Two side-by-side springs push a wheeled arm against a tube. This pivot takes their thrust into the frame and turns a few degrees as the arm swings. 24 are needed a year.

Datum: the pivot's axis and its middle; x points toward the springs, mm.
- Side rails: inner faces at ±35, 5 thick, with 13 mm holes.
- Two adjusting screws of brass, M16 × 1, run along x at ±11.5 and carry the springs. Each is 17 long under a 22 mm head. In mid-travel the head's underside is at x −8, and the screw must move 6 each way.
- At least 4 mm of full thread must stay engaged.
- Each spring pushes toward −x with up to 160 N.
- Greased, in dusty air.

Two M16 threads, 23 mm apart, have to pass through a pin that pivots in 13 mm holes. The middle therefore swells to a 24 mm barrel, 46 mm long, which leaves 7 mm between the threads and 3.5 mm outside them.

Two flats cut the barrel to 8 mm thick. The back flat lies at x −2, because a fully screwed-in head comes to exactly there. The front flat at x 6 gives the thread its length: with the screw fully out its tip is at x 3, so 4.5 mm of full thread still engages behind its chamfer.

Necks of 16 mm run out to shoulders 0.1 mm short of the rails and keep the barrel central. Stubs of 12.95 mm turn in the holes.

303 stainless machines cleanly, which suits a fine thread, and doesn't seize on brass. The piece is turned from both ends, then milled flat and tapped.

The part in build123d (millimetres):

```python
"""Frame trunnion. Its flattened barrel is tapped for the two trim screws; the springs come from +x."""

from build123d import *

PLATE_T = 5
RAIL_IN = 35
RAIL_OUT = RAIL_IN + PLATE_T
TRUNNION_D = 16
TRUNNION_STUB_D = 13
BARREL_D, BARREL, BARREL_FRONT, BARREL_BACK = 24, 23, 6, 2  # the middle of the frame's trunnion
SPRING_Y = 11.5
TRIM_D = 16
SIDES = (-1, 1)
DOWN = (Align.CENTER, Align.CENTER, Align.MAX)
X = Vector(1, 0, 0)


def mouths(out, points):
    """Places for holes whose mouths look along out."""
    return Locations(*[Plane(Vector(p), z_dir=out).location for p in points])


def bore(d, depth):
    Cylinder(d / 2, depth, align=DOWN, mode=Mode.SUBTRACT)


def outline(points, plane=Plane.XY):
    """A polygon; a third number rounds that corner."""
    with BuildSketch(plane) as sketch:
        Polygon(*[p[:2] for p in points], align=None)
        for x, y, r in (p for p in points if len(p) == 3):
            fillet(sketch.vertices().sort_by_distance((x, y, 0))[0], r)
    return sketch.sketch


def half_section(*points):
    """The (r, z) section of a turned piece; a third number chamfers that corner."""
    corners = []
    for before, p, after in zip(points[-1:] + points[:-1], points, points[1:] + points[:1]):
        here = Vector(p[:2])
        ends = [here + (Vector(q[:2]) - here).normalized() * p[2] for q in (before, after)] if len(p) == 3 else [here]
        corners += [(v.X, v.Y) for v in ends]
    return outline(corners, Plane.XZ)


stub, shoulder = (TRUNNION_STUB_D - 0.05) / 2, RAIL_IN - 0.1
end = [(BARREL_D / 2, BARREL), (TRUNNION_D / 2, BARREL), (TRUNNION_D / 2, shoulder), (stub, shoulder), (stub, RAIL_OUT, 0.5), (0, RAIL_OUT)]
with BuildPart() as pin:
    revolve(half_section(*[(p[0], -p[1], *p[2:]) for p in end[::-1]], *end), Axis.Z)
    with Locations((BARREL_FRONT + BARREL_D / 2, 0, 0), (-BARREL_BACK - BARREL_D / 2, 0, 0)):
        Box(BARREL_D, BARREL_D, 2 * BARREL + 1, mode=Mode.SUBTRACT)
    with mouths(X, [(BARREL_FRONT, 0, s * SPRING_Y) for s in SIDES]):
        bore(TRIM_D, BARREL_D)

result = pin.part
```
